Needed: the rear bearing carrier of a servo motor, which also parts the winding from the encoder space. Volume is 20,000 a year.

Datum is the housing's rear face, positive backward, x and y seen from behind. The housing has a 72 bore, M5 threads at (34.5, 21), (21, -34.5), (-34.5, -21) and (-21, 34.5), and a 3 mm dowel standing 2.5 out at (21, 34.5). The bearing, 40 x 12, lies from -7 to +5, must slide, and is preloaded by a wave washer in a 1.5 gap. It carries 145 N. A 14 mm shaft neck passes through.

Behind, at +9.5, sit the encoder bracket, on M3 screws at (±24, 0), and a cover on four M4 screws on a 90 circle, sealed by a flat gasket with a 65 bore. The cover centres on a 64 ring, and has a 4 mm rib at the top to clock it. A connector 16.4 x 5.2 snaps into a 3.5 panel at (0, -27.2). The winding's earth lug takes an M3 screw on the inside. End turns begin 6.3 inside the housing, on a 63.4 circle, sloping to 8.2 at their inner edge, a 49.3 circle; keep 2.5 away. Stay within 80 square, IP65.

So many features on both faces, at this volume, call for a die casting in A380. It is painted, then turned, drilled and tapped, with about 0.5 mm of stock on the fits.

The bearing hub reaches 7 mm into the housing, which saves that much length behind it. Its seat is 40.02, so the outer ring can slide, and its floor at 6.5 leaves the washer its gap. The register is flared inside to keep its distance from the winding, and carries an O-ring.

Around the hub the web is 3.5 thick, which is what the connector snaps onto. The bracket's M3 threads end blind in bosses on the inner side, so they open no path to the winding. The earth lug gets its own raised pad, machined bare.

Body screws lie in notches open to the sides, with 4 mm under their heads. The 64 ring stands 3 high, with one gap for the connector and one at the top that can clock the cover.

The part in FreeCAD (millimetres):

```python
"""Rear shield."""

import math

import FreeCAD as App
import Part
from FreeCAD import Vector

FLANGE = 80
MOUNT_PCD = 90
STOCK = 0.5
DRAFT_OUT, DRAFT_IN, DRAFT_HUB = 1.5, 3, 2
LEAD_IN = 0.5
REGISTER_PLAY = 0.03
BEARING_PLAY = 0.02  # room for the outer ring to slide
PITCH = {2.5: 0.45, 3: 0.5, 4: 0.7, 5: 0.8, 10: 1}
CLEARANCE = {2.5: 2.9, 3: 3.4, 4: 4.5, 5: 5.5}
TIE_OUT = 34.5
TIE_ACROSS = 21
TIE_THREAD = 5
NOTCH_W, TIE_GRIP = 9.6, 4
CORING_R = 1.5
REAR_CORING, REAR_CORING_DEPTH = [(36.5, 9), (36.5, 24.8), (26.5, 24.8)], 5.5  # clear of the gasket's land
STATOR_BORE = 72
PIN_D = 3
PIN_PLAY = 0.1
DOWEL_SOCKET_L = 3
REGISTER_L, REGISTER_WALL, FLARE, FLARE_L = 5, 3, 1.2, 2  # flared inside, to stay 2.5 from the end turns
CORD_GROOVE_W = 2
CORD_GROOVE_DEPTH = 1.2
CORD_AT = 2.5
REAR_T = 9.5
REAR_R = 14
COVER_THREAD = 4
REAR_BEARING_D = 40
REAR_BEARING_W = 12
REAR_HUB_D, REAR_HUB_H, REAR_WEB, REAR_HOLE_D = 45.5, 7, 3.5, 16
WAVE_GAP = 1.5
PILOT_D, PILOT_BORE, PILOT_H = 64, 60, 3
BOSS_R = 24
BOSS_D = 7
BOSS_THREAD = 3
BOSS_TAP_L = 6.5
BOSS_DRILL_L = 8
EARTH_R = 28
EARTH_ANGLE = 208
EARTH_PAD_D = 7
EARTH_PAD_H = 2
COVER_KEY_W, COVER_KEY_PLAY = 4, 1  # a rib in a gap of the pilot ring clocks the cover
PLUG_R = 27.2
PLUG_WALL = 0.8
PLUG_PLAY = 0.1
PHASE_ANGLE = 270
PHASE_NOSE = (12, 3.6)
LATCH_T = 0.7
EAR_GAP = 0.7

ORIGIN = Vector(0, 0, 0)
X_AXIS, Y_AXIS, Z_AXIS = Vector(1, 0, 0), Vector(0, 1, 0), Vector(0, 0, 1)


def polar(radius, angle):
    return radius * math.cos(math.radians(angle)), radius * math.sin(math.radians(angle))


def lean(length, angle):
    return length * math.tan(math.radians(angle))


def tap_drill(thread):
    return thread - PITCH[thread]


REAR_FLOOR = REAR_BEARING_W - REAR_HUB_H + WAVE_GAP
MOUNTS = [polar(MOUNT_PCD / 2, 45 + 90 * k) for k in range(4)]
TIES = [(-TIE_OUT, TIE_ACROSS), (-TIE_ACROSS, -TIE_OUT), (TIE_OUT, -TIE_ACROSS), (TIE_ACROSS, TIE_OUT)]
DOWEL_AT = (-TIE_ACROSS, TIE_OUT)
REAR_TIES = [(-x, y) for x, y in TIES]
FEET = [(BOSS_R, 0), (-BOSS_R, 0)]
EARTH_AT = polar(EARTH_R, EARTH_ANGLE)
REAR_DOWEL_AT = (-DOWEL_AT[0], DOWEL_AT[1])
EARTH_PAD = REAR_T - REAR_WEB - EARTH_PAD_H
HEADER_W = PHASE_NOSE[0] + 2 * (PLUG_WALL + EAR_GAP + LATCH_T)


def turned(*points):
    """A round feature, from the (diameter, z) corners of its half section."""
    corners = [Vector(d / 2, 0, z) for d, z in points]
    half = Part.Face(Part.makePolygon(corners + corners[:1]))
    return half.revolve(ORIGIN, Z_AXIS, 360)


def rounded_outline(centres, radius, z):
    """A convex wire at height z around the centres of its corner arcs, given counter-clockwise."""
    points = [Vector(x, y, z) for x, y in centres]
    edges = []
    for k, centre in enumerate(points):
        following = points[(k + 1) % len(points)]
        arriving = (centre - points[k - 1]).normalize()
        leaving = (following - centre).normalize()
        start = centre + arriving.cross(Z_AXIS) * radius
        middle = centre + (arriving - leaving).normalize() * radius
        side = leaving.cross(Z_AXIS) * radius
        edges.append(Part.Arc(start, middle, centre + side).toShape())
        edges.append(Part.LineSegment(centre + side, following + side).toShape())
    return Part.Wire(edges)


def drafted_block(centres, radius, end_radius, height):
    """A block above z = 0 whose corner radius, and so its size, changes with height."""
    return Part.makeLoft([rounded_outline(centres, radius, 0), rounded_outline(centres, end_radius, height)], True, True)


def drafted_opening(width, length, height):
    """A rectangular opening from z = 0 to the given height, widening on the way."""
    sections = []
    for z, growth in ((0, 0), (height, lean(abs(height), DRAFT_IN))):
        x, y = width / 2 + growth, length / 2 + growth
        sections.append(Part.makePolygon([Vector(-x, -y, z), Vector(x, -y, z), Vector(x, y, z),
                                          Vector(-x, y, z), Vector(-x, -y, z)]))
    return Part.makeLoft(sections, True, True)


def tapped_hole(thread, tap_depth, drill_depth):
    """A blind tapped hole below z = 0, with the point of its drill."""
    core = tap_drill(thread)
    return turned((0, 0), (thread, 0), (thread, -tap_depth), (core, -tap_depth), (core, -drill_depth),
                  (0, -drill_depth - lean(core / 2, 20)))


def notch_cutter(x, y, depth):
    """The drafted notch of one body screw, open to the nearest side, above z = 0."""
    outward = (2 * x, y) if abs(x) > abs(y) else (x, 2 * y)
    return drafted_block([(x, y), outward], NOTCH_W / 2, NOTCH_W / 2 + lean(depth, DRAFT_IN), depth)


def coring_cutter(corners, depth):
    """A drafted pocket above z = 0, from the corners of its mouth, given counter-clockwise."""
    points = [Vector(x, y, 0) for x, y in corners]
    centres = []
    for k, point in enumerate(points):
        a = (point - points[k - 1]).normalize().cross(Z_AXIS)
        b = (points[(k + 1) % len(points)] - point).normalize().cross(Z_AXIS)
        centre = point - (a + b) * (CORING_R / (1 + a.dot(b)))
        centres.append((centre.x, centre.y))
    return drafted_block(centres, CORING_R, CORING_R - lean(depth, DRAFT_IN), depth)


def plain_hole(d, depth):
    """A blind hole below z = 0, with the point of its drill."""
    return turned((0, 0), (d, 0), (d, -depth), (0, -depth - lean(d / 2, 20)))


def beside_encoder(angle, z):
    """A place on the connector's circle, 27.2 from the axis: x along the circle, y outward."""
    return App.Placement(Vector(*polar(PLUG_R, angle), z), App.Rotation(Z_AXIS, angle - 90))


def register_outline(bore, face):
    """A shield's register below the given face, from its root to its lead-in, with the O-ring's groove."""
    d, root = bore - REGISTER_PLAY, bore - 2 * CORD_GROOVE_DEPTH
    near, far, end = face - CORD_AT + CORD_GROOVE_W / 2, face - CORD_AT - CORD_GROOVE_W / 2, face - REGISTER_L
    return [(d, face), (d, near), (root, near), (root, far), (d, far), (d, end + LEAD_IN), (d - 2 * LEAD_IN, end)]


REAR_SEAT_D = REAR_BEARING_D + BEARING_PLAY


def rear_casting():
    """The rear shield as it leaves the die; z = 0 is the finished face on the housing."""
    rim, floor, top = STATOR_BORE - 2 * REGISTER_WALL, REAR_T - REAR_WEB, REAR_T + PILOT_H
    height = REAR_T + 2 * STOCK
    c = FLANGE / 2 - REAR_R
    casting = drafted_block([(-c, -c), (c, -c), (c, c), (-c, c)], REAR_R, REAR_R - lean(height, DRAFT_OUT), height)
    casting.translate(Vector(0, 0, -STOCK))
    for x, y in REAR_TIES:
        casting = casting.cut(notch_cutter(x, y, REAR_T - TIE_GRIP + STOCK).translated(Vector(0, 0, TIE_GRIP)))
    pocket = coring_cutter(REAR_CORING, REAR_CORING_DEPTH).rotated(ORIGIN, Y_AXIS, 180)
    pocket.translate(Vector(0, 0, REAR_T + STOCK))
    for k in range(4):
        casting = casting.cut(pocket.rotated(ORIGIN, Z_AXIS, 90 * k))
    for x, y in MOUNTS:
        casting = casting.cut(Part.makeCone(tap_drill(COVER_THREAD) / 2 - 0.8 * STOCK, tap_drill(COVER_THREAD) / 2 - 0.2 * STOCK,
                                            height, Vector(x, y, -STOCK)))
    # Register, pilot ring, bearing hub and bosses
    casting = casting.fuse(turned((0, top), (PILOT_D + STOCK, top), (PILOT_D + 2 * STOCK, REAR_T), (0, REAR_T))).removeSplitter()
    casting = casting.cut(turned((0, top), (PILOT_BORE, top), (PILOT_BORE - 2 * lean(PILOT_H, DRAFT_IN), REAR_T), (0, REAR_T)))
    casting = casting.fuse(turned((0, -STOCK), (STATOR_BORE + 3 * STOCK, -STOCK), (STATOR_BORE + 2 * STOCK, -REGISTER_L),
                                  (0, -REGISTER_L))).removeSplitter()
    casting = casting.cut(turned((0, -REGISTER_L), (rim + 2 * FLARE, -REGISTER_L), (rim, FLARE_L - REGISTER_L),
                                 (rim - 2 * lean(floor + REGISTER_L - FLARE_L, DRAFT_HUB), floor), (0, floor)))
    casting = casting.fuse(turned((0, floor), (REAR_HUB_D + 2 * lean(floor + REAR_HUB_H, DRAFT_HUB), floor),
                                  (REAR_HUB_D, LEAD_IN - REAR_HUB_H), (REAR_HUB_D - 2 * LEAD_IN, -REAR_HUB_H),
                                  (0, -REAR_HUB_H))).removeSplitter()
    casting = casting.makeFillet(1, [e for e in casting.Edges if all(abs(v.Z - floor) < 0.1 for v in e.Vertexes)])
    for x, y in FEET:
        casting = casting.fuse(Part.makeCone(BOSS_D / 2, BOSS_D / 2 + lean(floor + 1, DRAFT_IN), floor + 1, Vector(x, y, -1)))
    casting = casting.fuse(Part.makeCone(EARTH_PAD_D / 2, EARTH_PAD_D / 2 + lean(EARTH_PAD_H + STOCK, DRAFT_IN), EARTH_PAD_H + STOCK,
                                         Vector(*EARTH_AT, floor - EARTH_PAD_H - STOCK))).removeSplitter()
    # The window of the phase header, and gaps in the pilot ring for the header and for the cover's key
    window = drafted_opening(HEADER_W + 2 * PLUG_PLAY, PHASE_NOSE[1] + 2 * (PLUG_WALL + PLUG_PLAY), -REAR_WEB)
    casting = casting.cut(window.transformed(beside_encoder(PHASE_ANGLE, REAR_T).toMatrix()))
    for angle, width in ((PHASE_ANGLE, HEADER_W + 4), (90, COVER_KEY_W + COVER_KEY_PLAY)):
        gap = drafted_opening(width, PILOT_D + 4 * STOCK - 2 * PLUG_R, PILOT_H)
        casting = casting.cut(gap.transformed(beside_encoder(angle, REAR_T).toMatrix()))
    casting = casting.cut(turned((0, -REAR_HUB_H), (REAR_BEARING_D - STOCK, -REAR_HUB_H),
                                 (REAR_BEARING_D - 3.5 * STOCK, REAR_FLOOR - STOCK), (REAR_HOLE_D - STOCK, REAR_FLOOR - STOCK),
                                 (REAR_HOLE_D - 2 * STOCK, REAR_T), (0, REAR_T)))
    return casting.removeSplitter()


PILOT_OUTLINE = [(PILOT_D - 2 * LEAD_IN, REAR_T + PILOT_H), (PILOT_D, REAR_T + PILOT_H - LEAD_IN), (PILOT_D, REAR_T)]
REAR_SEAT = [(REAR_SEAT_D + 2 * LEAD_IN, -REAR_HUB_H), (REAR_SEAT_D, LEAD_IN - REAR_HUB_H), (REAR_SEAT_D, REAR_FLOOR),
             (REAR_HOLE_D, REAR_FLOOR), (REAR_HOLE_D, REAR_T)]

beyond = 2 * FLANGE
shield = rear_casting()
shield = shield.cut(turned((beyond, 0), *register_outline(STATOR_BORE, 0), (beyond, -REGISTER_L)))
shield = shield.cut(turned(*PILOT_OUTLINE, (beyond, REAR_T), (beyond, REAR_T + PILOT_H)))
shield = shield.cut(turned((0, -REAR_HUB_H), *REAR_SEAT, (0, REAR_T)))
for x, y in REAR_TIES:
    shield = shield.cut(Part.makeCylinder(CLEARANCE[TIE_THREAD] / 2, beyond, Vector(x, y, -FLANGE)))
for x, y in MOUNTS:
    shield = shield.cut(Part.makeCylinder(COVER_THREAD / 2, beyond, Vector(x, y, -FLANGE)))
# Bare earth pad, tapped bosses and the dowel's hole
shield = shield.cut(Part.makeCylinder(EARTH_PAD_D / 2 + STOCK, STOCK, Vector(*EARTH_AT, EARTH_PAD - STOCK)))
shield = shield.cut(Part.makeCylinder(BOSS_THREAD / 2, beyond, Vector(*EARTH_AT, -FLANGE)))
for x, y in FEET:
    shield = shield.cut(tapped_hole(BOSS_THREAD, BOSS_TAP_L, BOSS_DRILL_L).translated(Vector(x, y, REAR_T)))
dowel_hole = plain_hole(PIN_D + PIN_PLAY, DOWEL_SOCKET_L).rotated(ORIGIN, X_AXIS, 180)
shield = shield.cut(dowel_hole.translated(Vector(*REAR_DOWEL_AT, 0)))

result = shield.removeSplitter()
Part.show(result)
```
